A steel vane swings 120° in a chamber 17 mm across and 7.5 mm long, and this seal parts the air on its two sides, at 0.2 to 0.6 MPa and up to 180 cycles a minute, from 0 to 60 °C in grease. The blade reaches 7.5 mm from the axis, 1.4 mm thick and 5.5 long, on a hub 7.5 mm across and 5.8 long with 5.7 mm necks; air must not pass over the blade or across the hub's ends, and the hub's round surface beside the blade must stay bare for another seal. At each end of the swing the vane lands on a fixed face 1.5 mm from its middle plane. One goes into each of 2,000 grippers a year.

The seal has to stay on the blade under reversing pressure, so nitrile of 60 Shore A is moulded and bonded straight onto the primed shaft. The mould parts square to the blade, so that flash does not run along the lip. The parting line still crosses the lip or its end rings, and flash must be trimmed flush there.

A jacket 3 mm thick wraps the blade, with 0.8 mm of rubber on each face to cushion the landing. It stands 0.3 mm clear of bore and end walls. Only a lip 0.6 mm wide touches them, squeezed by 0.1 mm, because the vane has little torque to spend on friction at 0.2 MPa.

At each end of the hub the lip closes into a narrow ring, 7.3 mm outside and opening to 6.5 mm inside, which stops air crossing the hub's end. It stays inside the hub's 7.5 mm, so the steel that the other seal needs is bare. At the end walls the lip's edges are rounded to 0.25 mm.

CAD program (CadQuery, mm):

```python
"""Vane seal."""

import cadquery as cq

CHAMBER_D, CHAMBER_LENGTH = 17, 7.5
FRONT_LAND_D = 5.7
HUB_D, HUB_LENGTH = 7.5, 5.8  # bare steel, where the stopper's seal runs
BLADE_R, BLADE_THICKNESS, BLADE_LENGTH, BLADE_ROOT = 7.5, 1.4, 5.5, 1.6
JACKET_THICKNESS, JACKET_GAP = 3, 0.3
LIP_WIDTH, LIP_ROUND, SQUEEZE = 0.6, 0.25, 0.1
BEAD_BORE, BEAD_D = 6.5, 7.3  # the ring at each end of the hub; it stays under the hub's steel


def make_hub():
    """The shaft's hub, tapered at both ends down to the beads."""
    corners = [(HUB_D / 2, BLADE_LENGTH / 2), (BEAD_D / 2, HUB_LENGTH / 2)]
    rear = [(r, -z) for r, z in reversed(corners)]
    return (
        cq.Workplane("XZ")
        .polyline([(0, -HUB_LENGTH / 2), *rear, *corners, (0, HUB_LENGTH / 2)])
        .close()
        .revolve(360, (0, 0), (0, 1))
    )


def make_blade(root=BLADE_ROOT):
    """The blade with its rounded root on the hub."""
    return (
        cq.Workplane("XY")
        .circle(HUB_D / 2)
        .extrude(BLADE_LENGTH / 2, both=True)
        .union(cq.Workplane("XY").box(BLADE_R, BLADE_THICKNESS, BLADE_LENGTH, centered=(False, True, True)))
        .edges("|Z")
        .edges("<X")
        .fillet(root)
    )


reach, half = CHAMBER_D / 2 + SQUEEZE, CHAMBER_LENGTH / 2 + SQUEEZE
jacket = cq.Workplane("XY").box(
    CHAMBER_D / 2 - JACKET_GAP,
    JACKET_THICKNESS,
    CHAMBER_LENGTH - 2 * JACKET_GAP,
    centered=(False, True, True),
)

# The lip runs round the blade and closes in a narrow bead at each end of the hub
bead = cq.Workplane("XY").circle(BEAD_D / 2).extrude(half, both=True)
lip = cq.Workplane("XY").center(reach / 2, 0).slot2D(reach, LIP_WIDTH).extrude(half, both=True)

seal = (
    jacket.union(bead.union(lip))
    .faces(">Z or <Z")
    .edges()
    .fillet(LIP_ROUND)
)
for end in (">Z", "<Z"):
    seal = (
        seal.faces(end)
        .workplane(origin=(0, 0, 0))
        .cskHole(FRONT_LAND_D, BEAD_BORE, 90, depth=half)
    )

result = seal.cut(make_blade().union(make_hub()))
```
